A cabinet for gas cylinders, 1800 mm high, stands 50 mm in front of a wall, and two brackets on its roof keep it from tipping when the cylinders are pulled forward. The pull of 600 N acts 1062 mm above the floor; with the cabinet's own weight left out, that comes to about 350 N at the top, or 175 N straight away from the wall on each bracket. Each one meets the wall at a single M8 anchor, set from the front above the roof, and the roof at two M5 nuts 30 mm apart, 68 mm from the wall; the room is dry, and 800 are wanted a year.

The bracket is an angle of 3 mm DC01, 54 mm wide, laser cut and folded. Its leg stands 40 mm up the wall and its foot runs 80 mm forward, across the gap and past the two roof nuts at 68 mm.

The 9 mm anchor hole is 25 mm above the roof, clear of the bend. Pulled with 175 N, the corner bends with 175 × 23.5 = 4.1 Nm. The full width resists with 54 × 3² / 6 = 81 mm³, so the stress is 51 MPa against a possible yield of 140 MPa. In 2 mm sheet it would be about 117 MPa, which leaves little for a wall that is not flat or a screw set askew.

Two 6 mm holes give the M5 screws some play for lining up. The free corners are rounded to 5 mm, since the leg stands up where hands reach. The pieces are tumbled to break their edges, then powder coated.

CAD program (build123d, mm):

```python
"""Wall bracket."""

from build123d import *

BODY_DEPTH = 450
FRONT = 40
REAR = FRONT + BODY_DEPTH
THIN = 1
THICK = 3
BACK_PLAY = 1
BACK_Y = REAR - 2 * THIN - BACK_PLAY  # the back's inner face
M5_HOLE = 6
SIDES = (-1, 1)
WALL_X, WALL_GAP, WALL_PITCH = 300, 50, 30
ROOF_REAR = [(s * WALL_X + t * WALL_PITCH / 2, BACK_Y - 15) for s in SIDES for t in SIDES]


def folded(t, *points):
    """Section of a folded sheet, which lies left of the line through the points. A third number is that corner's radius."""
    face = [Vector(*p[:2]) for p in points]
    left = [(b - a).normalized().rotate(Axis.Z, 90) for a, b in zip(face, face[1:])]
    back = [p + (a + b) * (t / (1 + a.dot(b))) for p, a, b in zip(face, left[:1] + left, left + left[-1:])]
    turns = [1 if a.cross(b).Z > 0 else -1 for a, b in zip(left, left[1:])]
    with BuildSketch() as section:
        Polygon(*face, *back[::-1], align=None)
        for point, turn, near, far in zip(points[1:], turns, face[1:], back[1:]):
            radius = point[2] if len(point) > 2 else 2 * t if turn > 0 else t
            fillet(section.vertices().sort_by_distance(near)[0], radius)
            fillet(section.vertices().sort_by_distance(far)[0], radius - turn * t)
    return section.sketch


def pierce(plane, d, points, reach=THICK):
    """Holes through the sheet that lies at the plane."""
    with BuildSketch(plane) as holes:
        with Locations(*points):
            Circle(d / 2)
    extrude(holes.sketch, reach, both=True, mode=Mode.SUBTRACT)


def bracket(width, high, out, leg_d, leg_holes, foot_d=0, foot_holes=()):
    """An angle with its outer corner on the x axis: the leg stands up, the foot points to +y."""
    with BuildPart() as angle:
        extrude(Plane.YZ * folded(THICK, (0, high), (0, 0), (out, 0)), width / 2, both=True)
        fillet(angle.edges().filter_by(Axis.Y).group_by(Axis.Z)[-1] + angle.edges().filter_by(Axis.Z).group_by(Axis.Y)[-1], 5)
        pierce(Plane.XZ, leg_d, leg_holes)
        if foot_holes:
            pierce(Plane.XY, foot_d, foot_holes)
    return angle.part


out = REAR + WALL_GAP - ROOF_REAR[0][1]

result = bracket(54, 40, out + 12, 9, [(0, 25)], M5_HOLE, [(s * WALL_PITCH / 2, out) for s in SIDES])  # for an M8 wall anchor
```
